We want pumps, filter and flow meter of a spraying drone on one carrier, so that they can be piped on the bench and hung under the tank together.

Origin: the tank outlet's axis; x across, y along the aircraft. Four plastic bosses at (±32, ±27) take 4.2 mm tapping screws from below. They and the outlet neck end level, 11 mm under the tank's floor. Through the carrier pass the filter's 24 mm spigot at the origin and a level sensor's 12 mm stud at (50, 0).

Everything else has M4 threads in its top face: the filter at (±23, 0), the meter at (-62, 0) and (-42, 0), and two pumps at x = -56 and -6, with y = ±49 and ±81. Each pump weighs 0.52 kg. Short rigid tubes join the units, so their top faces must stay level. Reckon with 5 g on landing, leaks and washing. 300 sets a year.

All the fixing faces are level, so a flat plate without bends is enough: 3 mm aluminium, laser-cut with all its holes in one pass. That puts the holes in true relation to each other, which the rigid tubes between the units need.

The outline is 140 x 176 mm with 12 mm corners. It leaves 7 mm from the outermost pump screws to the edge and 8 mm beside the meter's.

Strength isn't the limit. On landing a pump weighs 0.52 x 9.81 x 5 = 26 N, about 38 mm beyond the bosses, and bends a plate 140 mm wide by only 1 N m: about 5 MPa. The thickness serves to keep the units level.

The spigot's hole is 24.5 mm and the sensor's 12.5. All screw holes are 4.5 mm, which clears M4 and the tapping screws alike. Screws for pumps, filter and meter go in from above on the bench; their heads have room in the 11 mm under the tank.

The part in build123d (millimetres):

```python
"""Pump plate, with its underside at z = 0. The tank outlet's axis, the brief's origin, is here at x = 0, y = -50."""

import math
from functools import cache
from build123d import *

CLEAR = {2: 2.4, 3: 3.4, 4: 4.5, 5: 5.5, 6: 6.6}
PLATE_T = 3
SUMP_Y, LEVEL_AT = -50, (50, -50)
TANK_BOSSES = [(x, SUMP_Y + y) for x in (-32, 32) for y in (-27, 27)]
SUMP_BORE = 24.2
PUMP_Y = 65
PUMP_SCREW = ((-56, -6), 16)
METER_X = -52
Z = Vector(0, 0, 1)
UP = (Align.CENTER, Align.CENTER, Align.MIN)
CUT = Mode.SUBTRACT


def sin(a): return math.sin(math.radians(a))


def tan(a): return math.tan(math.radians(a))


def both(points): return [(s * x, y) for x, y in points for s in (-1, 1)]


def mirrored(half): return list(half) + [(-p[0], *p[1:]) for p in reversed(half) if p[0]]


def corners(points, r=0):
    """Each corner of a polygon as the start, middle and end of its rounding. A third number is that corner's radius; r rounds the others."""
    out = []
    for a, b, c in zip(points[-1:] + points[:-1], points, points[1:] + points[:1]):
        corner, radius = Vector(b[:2]), b[2] if len(b) > 2 else r
        u, v = (Vector(a[:2]) - corner).normalized(), (Vector(c[:2]) - corner).normalized()
        half = u.get_angle(v) / 2
        round_it = radius and half < 89.9
        out.append([corner + u * (radius / tan(half)), corner + (u + v).normalized() * (radius / sin(half) - radius), corner + v * (radius / tan(half))] if round_it else [corner])
    return out


def outline(points, plane=Plane.XY, r=0):
    """A closed sketch through the points, on the plane."""
    turns = corners(points, r)
    edges = [e for a, b in zip(turns, turns[1:] + turns[:1]) for e in ([Edge.make_three_point_arc(*a)] if a[1:] else []) + [Edge.make_line(a[-1], b[0])]]
    face = Face(Wire(edges))
    return plane * (face if face.normal_at().Z > 0 else -face)


def rounded(size, r, z, y=0, grow=0):
    """A level rectangle with round corners."""
    w, h = size[0] / 2 + grow, size[1] / 2 + grow
    return outline(mirrored([(w, y - h), (w, y + h)]), Plane.XY.offset(z), r + grow)


def rod(d, length, starts, along=Z, mode=Mode.ADD):
    with Locations([Plane(p, z_dir=along) for p in starts]):
        Cylinder(d / 2, length, align=UP, mode=mode)


def bore(d, depth, mouths, along=-Z):
    rod(d, depth, mouths, along, CUT)


def at_z(points, z): return [(x, y, z) for x, y in points]


PUMP_HOLES = [(x, SUMP_Y + s * PUMP_Y + y) for s in (-1, 1) for x in PUMP_SCREW[0] for y in (-PUMP_SCREW[1], PUMP_SCREW[1])]
METER_HOLES = [(METER_X + x, SUMP_Y) for x in (-10, 10)]
OUTLET_HOLES = both([(23, SUMP_Y)])
PUMP_PLATE, SENSOR_D = (140, 176), 12


@cache
def make_pump_plate():
    with BuildPart() as p:
        extrude(rounded(PUMP_PLATE, 12, 0, SUMP_Y), PLATE_T)
        bore(SUMP_BORE + 0.3, PLATE_T, [(0, SUMP_Y, PLATE_T)])
        bore(SENSOR_D + 0.5, PLATE_T, [(*LEVEL_AT, PLATE_T)])
        bore(CLEAR[4], PLATE_T, at_z(PUMP_HOLES + METER_HOLES + OUTLET_HOLES + TANK_BOSSES, PLATE_T))
    return p.part


result = make_pump_plate()
```
